The two half shells of an outdoor electrical device meet along a seam that must keep out dust and water jets (IP55). This part closes it.

Positions are from mid-length on the body's axis, with the seam at height 0.

- The lower shell has a groove 2.3 mm wide and 1.35 mm deep, walled on both sides.
- It runs straight along both rims, 29.8 mm from the centre line, to 116.3 mm each way from the middle.
- There it turns inward, with a radius of 1.6 mm on its middle line, and passes under the end walls as half circles. The groove's floor has radius 26.7 mm, and the upper shell's land radius 25.35 mm.
- Screw bosses meet face to face, so the gap is fixed.
- The shells close straight down. They are opened only for repair, and must seal again.
- One per device, 40,000 a year.

The groove fixes the gap at 1.35 mm, so the section decides the squeeze. A nearly round section of 1.8 mm is pressed by 0.45 mm, or 25%. That is enough to follow small errors of the mouldings without a high closing force. It fills about 85% of the groove, so the rubber has room to bulge.

The path leaves the seam plane at each end and drops into a half circle. A cord cut from a reel would need joints at these turns. I therefore press the seal in one piece from silicone, which recovers well after long compression. The turns are mitred, and the section keeps its 1.8 mm under the end walls, where the gap is the same.

The mould parts along the flanks, away from the faces that seal. The steep sides of the half circles slide against the land as the shells close, so tightness there needs a test.

CAD program (OpenSCAD, mm):

```openscad
// Main seal.

$fn = 96;

R = 32;
HALF = 120;
RIM = 4.4;
BAY_R = 26.7;
SEAL_X = 116.3;
SEAL_Y = R - RIM / 2;
SEAL_D = 1.8;
GROOVE_H = 1.35;
LAND_R = BAY_R - GROOVE_H;  // the end walls' land for the main seal
CORNER_R = 1.6;             // centreline of the loop's corners
ROUND = 0.47 * SEAL_D;
eps = 0.01;

// round the long edges of the flanks, not the short ones across the seal's width
module section() {
    offset(r = ROUND, $fn = 48)
        square(SEAL_D - 2 * ROUND, center = true);
}

// a straight length of seal along x
module rod(length) {
    rotate([90, 0, 90])
        linear_extrude(length, center = true)
            section();
}

// the flat loop: along both rims and across both ends
module rim_loop() {
    translate([0, 0, SEAL_D / 2 - GROOVE_H]) {
        for (y = [-SEAL_Y, SEAL_Y])
            translate([0, y, 0])
                rod(2 * (SEAL_X - CORNER_R + eps));
        for (x = [-SEAL_X, SEAL_X])
            translate([x, 0, 0])
                rotate([0, 0, 90])
                    rod(2 * (SEAL_Y - CORNER_R + eps));
        for (i = [0, 1], j = [0, 1])
            mirror([i, 0, 0])
                mirror([0, j, 0])
                    translate([SEAL_X - CORNER_R, SEAL_Y - CORNER_R, 0])
                        rotate_extrude(angle = 90)
                            translate([CORNER_R, 0])
                                section();
    }
}

// the seal under an end wall, its ends running a little past the rims' level
module end_arc() {
    rotate([90, 0, 90])
        rotate([0, 0, 177])
            rotate_extrude(angle = 186, $fn = 240)
                translate([BAY_R - SEAL_D / 2, 0])
                    section();
}

// space below the mitre between arcs and flat loop; the mitre is a parabola,
// equally far from the arc's inner face and the loop's top
module below_mitre(raise = 0) {
    reach = 27;
    rotate([90, 0, 90])
        linear_extrude(2 * HALF, center = true)
            translate([0, raise])
                polygon(concat(
                    [for (y = [-reach : 0.5 : reach])
                        [y, (LAND_R - y * y / LAND_R) / 2]],
                    [[reach, -reach - 1], [-reach, -reach - 1]]
                ));
}

// The main seal's way: along both rims, and under both end walls.
union() {
    difference() {
        rim_loop();
        below_mitre();
    }
    intersection() {
        for (x = [-SEAL_X, SEAL_X])
            translate([x, 0, 0])
                end_arc();
        below_mitre(eps);
    }
}
```
